A robot's lift carriage has a mast, a plate 80 mm wide and 10 mm thick, that rises 852 mm above a horizontal bracket and bends back over the lift cylinder with an outside radius of 25 mm. The cylinder pushes up under the 195 mm long top, 145 mm behind the mast's front face, with 4 kN rated and 6 kN peak. Design the part that keeps mast and top from bending. It may use the front of the mast, the upper side of the top, and the bracket's solid surface up to 145 mm in front of the mast. The mast has six upright slots on its centre line, 51 × 16 mm, the lowest centred 32 mm above the bracket and the rest at 150 mm pitch. All are stainless steel; yearly need 500.

The mast alone would fail: 6000 N × 140 mm on a section modulus of 80 × 10² / 6 = 1333 mm³ is 630 MPa. A 10 mm rib, 70 mm deep and set on edge, makes it a T-section. At a slot that has about 856,000 mm⁴. Its neutral axis lies 160 mm from the cylinder's, and the stress falls to 6000 × 160 × 55 / 856,000 = 62 MPa.

The rib is one flat laser-cut piece of stainless 304. It turns the corner with the mast and runs 185 mm over the top, past the cylinder's axis, tapering to 22 mm at its end. Its inner corner has a 23 mm radius, so it clears the mast's bend. At the bottom it widens to a 105 mm foot on the bracket's solid part.

Six tabs, 50 mm long and 8 mm high, enter the slots. They set the rib's height. With 3 mm free on each side, and ending 2 mm short of the mast's back, they leave room for stitch welds there.

CAD program (CadQuery, mm):

```python
"""Mast rib."""

import cadquery as cq

BASE_Z = 560  # underside of the robot above the floor
BASE_PLATE = 12
BRACKET_TOP = BASE_Z - BASE_PLATE
CARRIAGE_SHEET = 10
CARRIAGE_BEND = 15
MAST_TOP = 1400
MAST_REACH = 195
RIB_DEPTH, RIB_FOOT, RIB_RISE = 70, 105, 55
RIB_TABS = 6
RIB_TAB = 50
RIB_TAB_PITCH = 150
RIB_TAB_FIRST = 580


def outline(points):
    """A sketch through (x, y) or (x, y, fillet)."""
    corners = [p[:2] for p in points]
    sketch = cq.Sketch().polygon(corners + corners[:1])
    for p in points:
        if len(p) > 2:
            corner = cq.selectors.NearestToPointSelector((p[0], p[1], 0))
            sketch = sketch.reset().vertices(corner).fillet(p[2])
    return sketch.reset()


def rib_tab_levels():
    return [RIB_TAB_FIRST + k * RIB_TAB_PITCH for k in range(RIB_TABS)]


def make_mast_rib():
    """x runs from the mast's front face toward the cylinder, y up from the bracket."""
    top, reach = MAST_TOP - BRACKET_TOP, MAST_REACH - 10
    profile = outline([
        (-RIB_FOOT, 0),
        (0, 0),
        (0, top, CARRIAGE_SHEET + CARRIAGE_BEND - 2),
        (reach, top),
        (reach, top + 22, 12),
        (-RIB_DEPTH, top + RIB_RISE + 10, 80),
        (-RIB_DEPTH, 110, 300),
    ])
    tabs = (
        cq.Workplane("XY")
        .pushPoints([(0, z - BRACKET_TOP) for z in rib_tab_levels()])
        .box(CARRIAGE_SHEET - 2, RIB_TAB, CARRIAGE_SHEET, centered=(False, True, False))
    )
    return cq.Workplane("XY").placeSketch(profile).extrude(CARRIAGE_SHEET).union(tabs)


result = make_mast_rib()
```
